- Task: hold eight contact blades in the metal nose of an RJ45 plug and insulate them from it at 1000 V DC. The path over insulation from live metal to the nose must be at least 1.4.
- Datum: nose tip, contact side, centre; y back, z up; mm.
- Blades: 0.35 thick, 1.02 apart, y 0.75 to 5.45, contact edge at z 0.55. Their stems, 0.86 wide, rise to the board alternately at y 3.65 and 2.55. The jack's spring wires enter from the front, below the blades, and press up on their contact edges.
- Board: underside z 2.1, 1.6 thick, front edge y 1.15. It is 7.7 wide, with ears to 8.9 beside the outer stems.
- Nose: open in front, and below as far back as y 19.6; 10.1 wide at its narrowest; flat roof at z 5.6, but at z 4.5 ahead of y 1.3. Side windows at y 5.45 to 8.15 and 15.55 to 18.25, with sills at z 1.85.
- Goes in from below without tools or glue, and must fix the blades' height.
- 300,000 a year, -40 to +80 °C.

Insulation, fine ribs and snaps in one piece point to a moulding, here in flame-retardant polycarbonate.

Each blade has a groove 0.56 wide, which leaves ribs of 0.46. Ribs that thin fill more easily when low, so the grooves are 0.9 deep. Only the first 0.5 at the front is cut to 1.8, where the jack's wires rise.

A front lip and two side fences up to z 4.2 stand between the board's edge and the zinc. They lengthen the path over the surface from the blades' pads to the shield. It is shortest beside the outer stems. From the edge of the board's 0.8 hole it runs 0.48 over the board, 0.5 up the fence, 0.5 across it and 0.1 over two gaps, 1.58 in all. With the carrier against the nose's wall and the stems over to the same side in their holes, the gaps shrink to 0.02 and the path to 1.50. To keep 1.4 even then, the copper ring round that hole may be at most 0.10 wide, which is thin for a plated hole. With a more usual ring of 0.15 the path is 1.35, which misses the need. For such a ring the side fences must rise to z 4.3, which makes it 1.45.

Height is set without relying on a tight snap. Four posts bear on the roof. Four arms, 1.1 thick, carry barbs that stand out 0.4, and each barb's underside slopes at 10 degrees. Where the sill comes out high, by up to 0.05, it wedges there and pushes the posts up, which takes out the play. At nominal size it only just touches, with the arm at rest, and a lower sill leaves some play. In use the jack's wires take that up, as they press the front posts against the roof. The arms are slit free over 5 to 6 so that they can spring in.

The part in CadQuery (millimetres):

```python
"""Contact carrier."""

from math import radians, tan
import cadquery as cq

SKIN = 1.1
EDGE = 0.3
CORNER = 0.4
PLAY = 0.1
BARB = 0.4
DRAFT = 1.0
PITCH = 1.02
GROOVE_W = 0.56
GROOVE_L = 5.9
MOUTH_L, MOUTH_H, GROOVE_H = 0.5, 1.8, 0.9  # the grooves are shallow behind their mouths, as taller ribs would not fill
SILL_Z = 1.85
WINDOW_TOP = 3.0
ROOF_Z = 5.6
CARRIER_W, CARRIER_L, LIP_Z, LIP_T = 10.0, 19.2, 4.2, 0.6
COMB_L, FENCE_POST, ARM_GAP, ARM_ROOT, SNAP_Y, SNAP_L, WEDGE = 6.4, 5.0, 1.0, (12.0, 13.2), (7.5, 17.6), 1.2, 10
STRIP_T = 0.35
BLADE_Y = 3.1
STAGGER = 0.55
BOARD_W, WAIST_W, BOARD_EAR, BOARD_Y, BOARD_Z, BOARD_T = 8.9, 7.7, 0.7, (1.15, 30.7), 2.1, 1.6
TAIL = [(0.35, 0), (0.43, 0.6), (0.43, 1.0), (0.35, 1.6), (0.15, 2.1)]
BOARD_TOP = BOARD_Z + BOARD_T
BLADE_X = [(n - 3.5) * PITCH for n in range(8)]  # pins 1 to 8
BLADE_PINS = [(x, BLADE_Y + STAGGER * (-1) ** n) for n, x in enumerate(BLADE_X)]


def board_outline(play=0):
    """Narrow in the nose, where it leaves room for the carrier's fences, posts and barbs, with an ear round each outer blade's pad."""
    wide, waist = BOARD_W / 2 + play, WAIST_W / 2 + play
    step, ear, rear = wide - waist, BOARD_EAR / 2 + play / 2, SNAP_Y[1] + SNAP_L
    left, right = [[(waist, BOARD_Y[0]), (waist, y - ear - step), (wide, y - ear), (wide, y + ear), (waist, y + ear + step),
                    (waist, rear), (wide, rear + step), (wide, BOARD_Y[1])] for _, y in (BLADE_PINS[0], BLADE_PINS[-1])]
    return [*right, *[(-x, y) for x, y in left[::-1]]]


half, arm = CARRIER_W / 2, CARRIER_W / 2 - SKIN
middle = (half + arm) / 2
carrier = (
    cq.Workplane("YZ")
    .polyline([(0, 0), (CARRIER_L, 0), (CARRIER_L, BOARD_Z), (SKIN, BOARD_Z), (SKIN, BOARD_TOP), (LIP_T, LIP_Z), (0, LIP_Z)])
    .close()
    .extrude(half, both=True)
    .edges("|X and <Y and <Z").fillet(0.6)
    .edges("|X and <Y and >Z").fillet(EDGE)
)

# comb: a groove for each blade, deep at the front where the jack's wires rise, and a hole for its stem
for length, height in ((GROOVE_L, GROOVE_H), (MOUTH_L, MOUTH_H)):
    grooves = cq.Workplane().pushPoints([(x, length / 2) for x in BLADE_X]).rect(GROOVE_W, length).extrude(height)
    carrier = carrier.cut(grooves)
stems = cq.Workplane().pushPoints(BLADE_PINS).rect(STRIP_T + PLAY / 2, 2 * TAIL[1][0] + PLAY / 2).extrude(BOARD_Z)
carrier = carrier.cut(stems)

# two fences part the blades' pads from the zinc, and four posts bear on the nose's roof and set the blades' height
deck = cq.Workplane(origin=(0, 0, BOARD_Z))
board = deck.polyline(board_outline(PLAY / 2)).close().extrude(LIP_Z - BOARD_Z)
fences = (
    deck.pushPoints([(x, (LIP_T + COMB_L) / 2) for x in (-middle, middle)])
    .rect(SKIN, COMB_L - LIP_T)
    .extrude(LIP_Z - BOARD_Z)
    .cut(board)
)
carrier = carrier.union(fences)
for y0, y1 in ((FENCE_POST, COMB_L), ARM_ROOT):
    posts = (
        deck.pushPoints([(x, (y0 + y1) / 2) for x in (-middle, middle)])
        .rect(SKIN, y1 - y0)
        .extrude(ROOF_Z - BOARD_Z, taper=DRAFT / 2)
    )
    carrier = carrier.union(posts)

# four snap arms; each barb's sloping underside just touches its window's sill, and wedges the carrier against the roof where the sill is high
tip, inner = SNAP_Y[0] - SNAP_L / 2, arm - ARM_GAP
front_gap = (
    cq.Workplane()
    .polyline([(half, COMB_L), (half, tip), (arm, tip), (arm, ARM_ROOT[0]), (inner, ARM_ROOT[0]), (inner, COMB_L)])
    .close()
    .extrude(BOARD_Z)
    .edges("|Z and (>Y or <X)").fillet(CORNER)
)
rear_gap = (
    cq.Workplane(origin=(inner, ARM_ROOT[1], 0))
    .box(ARM_GAP, CARRIER_L - ARM_ROOT[1], BOARD_Z, centered=False)
    .edges("|Z and <Y").fillet(CORNER)
)
for gap in (front_gap, rear_gap):
    carrier = carrier.cut(gap).cut(gap.mirror("YZ"))

root, crest = [(x, SILL_Z + (x - half - PLAY) * tan(radians(WEDGE))) for x in (half, half + BARB)]
for y in SNAP_Y:
    barb = (
        cq.Workplane("XZ", origin=(0, y, 0))
        .polyline([(arm + EDGE, root[1]), root, crest, (crest[0], BOARD_Z), (half, WINDOW_TOP - EDGE), (arm + EDGE, WINDOW_TOP - EDGE)])
        .close()
        .extrude(SNAP_L / 2, both=True)
    )
    carrier = carrier.union(barb).union(barb.mirror("YZ"))

result = carrier
```
